This piece closes the front of a servo motor and carries it on the machine. All depths run back from the mounting face.

Machine side: pilot 130 j6, four 11 mm holes on a 165 circle at 45°, flange 140 square. A hub may sit against the shaft's shoulder, level with the face, and must run clear. Motor side: the body's end face lies at 13.5, with a 128 bore 8 deep, four M6 threads on a 142 circle from 30°, and a 4 mm dowel at radius 68.5, 23°. The body is 135 across flats with stepped-in corners.

On the 30 mm shaft sit a 30 x 47 x 7 lip seal and a 62 x 16 bearing, from 14 to 30, that floats under a wave spring 3 mm high and 52 to 61 across. The bearing brings 1,410 N radially; the motor reacts with 95 N m. IP64, painted surroundings, 2,000 a year.

A hub, a spigot and a plate joined by a web make a shape with much air in it, so I cast it in A356 in a permanent mould and turn both sides. The plate is 11 thick.

Pilot, seal seat and bearing seat are turned about one axis. The pilot stands 3.5 high, and its floor lies 1.5 behind the mounting face, so a hub on the shaft's shoulder doesn't rub. The bearing seat is 62.01, so the outer ring can slide under its spring. Between hub and spigot a pocket leaves a 6.5 mm web, and six ribs, 5 thick at their free edge, stiffen it against the bearing's load.

The M6 screws seat 6.5 below the face, so their 6 mm heads stay clear of the machine. At 95 N m each screw position sees 335 N, which friction under the clamped joint carries. The spigot has an O-ring groove with a 124.8 floor, for a 2 mm cord squeezed 20 per cent.

The part in CadQuery (millimetres):

```python
"""Front flange. z is 0 at the mounting face and grows toward the machine, so depths are negative; angles run counterclockwise from x, seen from the machine."""

from math import cos, radians, sin, tan
import cadquery as cq

CAST_DRAFT = 2
DIE_DRAFT = 1.2
LEAD_IN = 0.5
METRIC = {3: (0.5, 2.5, 3.4, 5.5, 2.5), 4: (0.7, 3.3, 4.5, 7, 3), 5: (0.8, 4.2, 5.5, 8.5, 4), 6: (1, 5, 6.6, 10, 5), 8: (1.25, 6.8, 9, 13, 6)}
BODY, FLAT, RECESS_FLOOR, EDGE_CHAMFER = 135, 86, 54, 2.5
HOUSING_FRONT = -13.5
TIE_PCD = 142
COVER_SCREW_ANGLE = 30
DOWEL_D = 4
DOWEL_DEPTH = 6
DOWEL_PCD = 137
DOWEL_ANGLE = 23
DOWEL_PLAY = 0.1
SPIGOT_D = 127.95
SPIGOT_LENGTH = 7.5
RING_GROOVE_D, RING_GROOVE_WIDTH, RING_GROOVE_AT = 124.8, 2.65, 2.5
FLANGE, FLANGE_THICK, FLANGE_CORNER_D, BLEND_R = 140, 11, 190, 2
BOLT_PCD, BOLT_HOLE, SPOT_D, SPOT_DEPTH = 165, 11, 19, 0.5
PILOT_D, PILOT_HEIGHT, PILOT_INSIDE, PILOT_FLOOR = 130, 3.5, 116, -1.5  # a hub on the shaft's shoulder runs clear of the floor
FLANGE_SCREW_BORE = 10.5
FLANGE_SCREW_SEAT = -6.5
FLANGE_FLOOR, FLANGE_POCKET_D, FRONT_HUB_D, FRONT_HUB_END, FLANGE_RIBS, RIB = -8, 112, 76, -31, 6, 5
SEAL_D = 47
SEAL_FLOOR = -9
SEAL_WEB_BORE = 38
WAVE_FLOOR = -11
FRONT_SEAT_D = 62.01


def polar(radius, angle):
    return radius * cos(radians(angle)), radius * sin(radians(angle))


def bolt_circle(pcd, angle, count=4):
    return [polar(pcd / 2, angle + k * 360 / count) for k in range(count)]


COVER_SCREWS = bolt_circle(TIE_PCD, COVER_SCREW_ANGLE)
FLANGE_SCREWS = COVER_SCREWS
BOLTS = bolt_circle(BOLT_PCD, 45)
DOWEL = polar(DOWEL_PCD / 2, DOWEL_ANGLE)


def turned(corners):
    """A closed outline of (diameter, z) corners, revolved about z."""
    return cq.Workplane("XZ").polyline([(d / 2, z) for d, z in corners]).close().revolve(360, (0, 0, 0), (0, 1, 0))


def body_outline():
    """The square section with its four stepped corner recesses."""
    side, flat = BODY / 2, FLAT / 2
    corner = [(side, flat - EDGE_CHAMFER), (side - EDGE_CHAMFER, flat), (RECESS_FLOOR, flat),
              (flat, RECESS_FLOOR), (flat, side - EDGE_CHAMFER), (flat - EDGE_CHAMFER, side)]
    points = []
    for _ in range(4):
        points += corner
        corner = [(-y, x) for x, y in corner]
    return points


def spigot_corners(face, way):
    """A spigot with its O-ring groove, from the shoulder at face to the end of its lead-in."""
    groove = RING_GROOVE_AT + RING_GROOVE_WIDTH
    return [(d, face + way * s) for d, s in [(SPIGOT_D, 0), (SPIGOT_D, RING_GROOVE_AT), (RING_GROOVE_D, RING_GROOVE_AT), (RING_GROOVE_D, groove), (SPIGOT_D, groove),
                                             (SPIGOT_D, SPIGOT_LENGTH - LEAD_IN), (SPIGOT_D - 2 * LEAD_IN, SPIGOT_LENGTH)]]


def cast_pocket(inside, outside, floor, depth):
    """A ring-shaped pocket, open toward -z, with draft and a rounded floor; its diameters hold at the floor."""
    lean = 2 * depth * tan(radians(CAST_DRAFT))
    pocket = turned([(inside, floor), (outside, floor), (outside + lean, floor - depth), (inside - lean, floor - depth)])
    return pocket.edges(">Z").fillet(3)


def ribs(count, angle, floor, end, inside, outside):
    """Radial ribs with draft, which stand from a floor toward -z."""
    return (
        cq.Workplane("XY", origin=(0, 0, end))
        .polarArray((inside + outside) / 4, angle, 360, count)
        .rect((outside - inside) / 2, RIB)
        .extrude(floor - end + 1, taper=-CAST_DRAFT)
    )


def flange_plate():
    """The plate as cast, with the collar that blends it into the housing."""
    lean = FLANGE_THICK * tan(radians(DIE_DRAFT))
    outline = cq.Sketch().rect(FLANGE - 2 * lean, FLANGE - 2 * lean).circle(FLANGE_CORNER_D / 2 - lean, mode="i")
    plate = cq.Workplane("XY", origin=(0, 0, -FLANGE_THICK)).placeSketch(outline).extrude(FLANGE_THICK, taper=-DIE_DRAFT)
    collar = cq.Workplane("XY", origin=(0, 0, -FLANGE_THICK)).polyline(body_outline()).close().extrude(HOUSING_FRONT + FLANGE_THICK)
    reach = BODY / 2 + 0.5
    foot = cq.selectors.BoxSelector((-reach, -reach, -FLANGE_THICK - 0.1), (reach, reach, -FLANGE_THICK + 0.1), boundingbox=True)
    return plate.union(collar).edges(foot).fillet(BLEND_R)


def flange_pockets():
    return cast_pocket(FRONT_HUB_D, FLANGE_POCKET_D, FLANGE_FLOOR, 30).cut(
        ribs(FLANGE_RIBS, 0, FLANGE_FLOOR, HOUSING_FRONT - SPIGOT_LENGTH + 2, FRONT_HUB_D - 6, FLANGE_POCKET_D + 6)
    )


PILOT_OUTSIDE = [(PILOT_D - 2 * LEAD_IN, PILOT_HEIGHT), (PILOT_D, PILOT_HEIGHT - LEAD_IN), (PILOT_D, 0)]
PILOT_RECESS = [(PILOT_INSIDE + 2 * PILOT_HEIGHT, PILOT_HEIGHT), (PILOT_INSIDE, PILOT_FLOOR)]
SEAL_SEAT = [(SEAL_D + 2 * LEAD_IN, PILOT_FLOOR), (SEAL_D, PILOT_FLOOR - 2 * LEAD_IN), (SEAL_D, SEAL_FLOOR)]
FLANGE_BEARING_SEAT = [(FRONT_SEAT_D + 2 * LEAD_IN, FRONT_HUB_END), (FRONT_SEAT_D, FRONT_HUB_END + LEAD_IN), (FRONT_SEAT_D, WAVE_FLOOR), (SEAL_WEB_BORE, WAVE_FLOOR)]

spigot_end = HOUSING_FRONT - SPIGOT_LENGTH
pilot = turned([(0, PILOT_HEIGHT), *PILOT_OUTSIDE, (0, 0)])
spigot = turned([(0, HOUSING_FRONT), *spigot_corners(HOUSING_FRONT, -1), (FLANGE_POCKET_D - 10, spigot_end), (FLANGE_POCKET_D - 10, FRONT_HUB_END), (0, FRONT_HUB_END)])
bore = turned([(0, PILOT_HEIGHT), *PILOT_RECESS, *SEAL_SEAT, (SEAL_WEB_BORE, SEAL_FLOOR), *FLANGE_BEARING_SEAT[::-1], (0, FRONT_HUB_END)])

bolt_face = cq.Workplane("XY", origin=(0, 0, -FLANGE_THICK)).pushPoints(BOLTS)
bolt_holes = bolt_face.circle(BOLT_HOLE / 2).extrude(FLANGE_THICK, combine=False)
bolt_spots = bolt_face.circle(SPOT_D / 2).extrude(SPOT_DEPTH, combine=False)
dowel_hole = cq.Workplane("XY", origin=(0, 0, HOUSING_FRONT)).moveTo(*DOWEL).circle((DOWEL_D + DOWEL_PLAY) / 2).extrude(DOWEL_DEPTH)

flange = (
    flange_plate()
    .union(pilot)
    .union(spigot)
    .cut(flange_pockets())
    .cut(bore)
    .cut(bolt_holes)
    .cut(bolt_spots)
    .copyWorkplane(cq.Workplane("XY"))
    .pushPoints(FLANGE_SCREWS)
    .cboreHole(METRIC[6][2], FLANGE_SCREW_BORE, -FLANGE_SCREW_SEAT)
    .cut(dowel_hole)
)

result = flange
```
